A fan rotor shaped like a bell turns on a short shaft in two ball bearings. The fan wheel sits on the bell itself, so this part locates the rotor but carries no driving torque. Positions are from the rear bearing's outer face, positive towards the bell.

- Bearings: 8 mm bore, at 0 to 7 and 35 to 42. The inner rings must be able to slide, because a spring preloads them.
- Bell hub: 7.97 mm bore, from 48.5 to 60.4, open at the far end; pressed on for good.
- A standard circlip for 8 mm shafts, 0.8 mm thick, holds the rotor against the rear bearing's outer face.
- A cap closes the space at −6.
- Worst load: a transport knock puts 275 N on the rotor, 18 mm from the hub's inner end on the bearings' side.
- 2,500 rpm, 30,000 hours.
- 200,000 pieces a year.

One diameter does for both bearings and the hub, so the bar can be through-feed ground before its ends are turned. The journal is 7.99 mm. Nominally it is 0.01 mm loose in the inner rings, which lets them slide, and 0.02 mm tight in the hub, where a knurl adds grip.

The knock bends the shaft most at the hub's inner end: 275 N × 18 mm = 5 N m. On a section modulus of 50 mm³ that is 99 MPa, well within C45 without hardening.

The shaft is 62.8 mm long, from −2.4 to 60.4, and ends flush with the hub's outer face. The circlip groove is 7.6 mm across and 0.9 mm wide, the standard size for this clip. It starts at −0.8, so the clip bears on the inner ring. Behind it, 1.6 mm of shaft remains to back the clip, well clear of the cap. Chamfers of 0.4 mm lead the shaft into hub and bearings.

The part in CadQuery (millimetres):

```python
"""Shaft. Its plain pilot squares it in the nave before the knurl bites, and stops on the press's anvil, flush with the faced eye.

The knurl is not drawn; it starts 6 mm from that end, inside the hub.
z runs towards the bell, and the rear bearing's outer face, the brief's 0, lies at z = 4 (REAR_Z).
"""

import cadquery as cq

SHAFT_R = 4
REAR_Z = 4
JOURNAL_PLAY = 0.01
SHAFT_Z = 1.6
LEAD = 0.4
CLIP_T, GROOVE_R, GROOVE_W = 0.8, 3.8, 0.9
CROWN_Z = 64
EYE_H = 0.4
NAVE_TOP = CROWN_Z + EYE_H

journal = SHAFT_R - JOURNAL_PLAY / 2
shaft = (
    cq.Workplane("XY", origin=(0, 0, SHAFT_Z))
    .circle(journal)
    .extrude(NAVE_TOP - SHAFT_Z)
    .edges("%CIRCLE")
    .chamfer(LEAD)
)

# DIN 471 groove
groove = (
    cq.Workplane("XY", origin=(0, 0, REAR_Z - CLIP_T))
    .circle(SHAFT_R)
    .circle(GROOVE_R)
    .extrude(GROOVE_W)
)

result = shaft.cut(groove)
```
